Near its nose, a hybrid airship has a small wing on each side that turns as a whole to pitch the craft. Its spar runs into the hull and turns in two of these bearings.

- Datum: the spar's axis. The spar is an aluminium tube, 50 mm outside, not machined; it is pushed in from outboard.
- It turns 15° each way.
- Bearings stand 500 mm apart. With 650 N of lift about 1.2 m outside the hull, the outer one bears 2.5 kN and the inner one 1.8 kN.
- Each is bolted flat against the side of a 40 mm square post, whose top ends 45 mm below the axis, with M6 bolts 60 and 92 mm below the axis.
- A ring of 64 mm or a collar of 70 mm on the spar rubs on one face and stops end movement.
- No greasing once the cover is on.
- Four a year.

These must run without grease once the cover is on, so the bearing is made of the sliding material itself. Acetal runs dry on bare aluminium, and a block milled from 20 mm flat needs no separate housing or bush.

The bore is 50.5 mm. Half a millimetre of play lets a tube as drawn, slightly out of round, turn in two bearings that are never quite in line. A 1 mm chamfer at the outboard face guides the spar in. The outer bearing's pressure is 2,500 / (50 × 19) = 2.6 MPa, very little for acetal.

The block is 80 mm wide and reaches 40 mm above the axis, so the 70 mm collar always has a full face to rub on. Below, it runs down to 107 mm to take two 6.6 mm holes for the post's bolts, with 15 mm beyond the lower one. Each bolt presses on the plastic with about 1,250 / (6 × 20) = 10 MPa.

CAD program (build123d, mm):

```python
"""Canard bearing."""

import functools
import math
from build123d import *

CANARD_SPAR = ("tube", 50, 50, 4)
CANARD_BLOCK = 20
BLOCK_BOLTS = (60, 92)
TUBE_PLAY = 0.5
LEAD_IN = 1
ACETAL = "acetal (POM)"
WHITE_PLASTIC = "#f4f4f6 plastic"
Y = Vector(0, 1, 0)
Z = Vector(0, 0, 1)
LENGTHWISE = Rot(0, 0, 90)


def tan(angle):
    return math.tan(math.radians(angle))


def piece(name, material=None, finish=None, masked=None, **entry):
    """Gives the piece that a function builds its name and its line in the list of pieces. masked: the faces that its coat leaves bare."""
    def named(make):
        @functools.cache
        def build(*args):
            part = make(*args)
            part.label, part.masked = name.format(*args), masked
            words = {"material": material, "finish": getattr(part, "colour", finish), "threads": getattr(part, "threads", None), "grams": getattr(part, "grams", None), **entry}
            part.entry = {k: v.format(*args) if isinstance(v, str) else v for k, v in words.items() if v}
            if "bought" not in entry:
                part.entry["folder"] = part.label.lower().replace(" ", "_").replace(".", "_")
            return part
        return build
    return named


def corners(points, radii):
    """For each corner of a line in the XY plane: where its arc begins, its centre, and its angle (positive to the left)."""
    arcs = []
    for before, at, after, r in zip(points, points[1:], points[2:], radii):
        u, v = (Vector(at) - Vector(before)).normalized(), (Vector(after) - Vector(at)).normalized()
        angle = math.degrees(math.atan2(u.cross(v).Z, u.dot(v)))
        begin = Vector(at) - u * r * tan(abs(angle) / 2)
        arcs.append((begin, begin + Z.cross(u) * math.copysign(r, angle), angle))
    return arcs


def rounded_line(points, radii):
    with BuildLine() as line:
        last = Vector(points[0])
        for begin, centre, angle in corners(points, radii):
            Line(last, begin)
            middle, last = (centre + (begin - centre).rotate(Axis.Z, a) for a in (angle / 2, angle))
            if (last - begin).length > 1e-6:
                ThreePointArc(begin, middle, last)
        Line(last, points[-1])
    return line.wire()


def outline(points):
    """A flat face with corners (x, y) or (x, y, radius)."""
    flat, radii = [Vector(*p[:2]) for p in points], [p[2] if len(p) > 2 else 0 for p in points]
    (begin, _, _), = corners([flat[-1], *flat[:2]], radii)
    (end, _, _), = corners([flat[0], *flat[:-3:-1]], radii[-1:])
    seam = (begin + end) / 2
    return Face(rounded_line([seam, *flat, seam], radii))


def rectangle(x0, y0, x1, y1, r=0):
    return [(x0, y0, r), (x1, y0, r), (x1, y1, r), (x0, y1, r)]


@piece("Canard bearing", ACETAL, WHITE_PLASTIC)
def make_canard_bearing():
    bore, holes = CANARD_SPAR[1] + TUBE_PLAY, [(Y * -y, Z, 6.6) for y in BLOCK_BOLTS]
    with BuildPart() as block:
        extrude(outline(rectangle(-40, -BLOCK_BOLTS[1] - 15, 40, 40)), CANARD_BLOCK, dir=Z)
        with Locations((0, 0, CANARD_BLOCK)):
            CounterSinkHole(bore / 2, bore / 2 + LEAD_IN, counter_sink_angle=90)
        for at, _, d in holes:
            with Locations(at):
                Hole(d / 2)
    block.part.sizes, block.part.middle = dict(bore=bore, holes=holes), LENGTHWISE
    return block.part


result = make_canard_bearing()
```
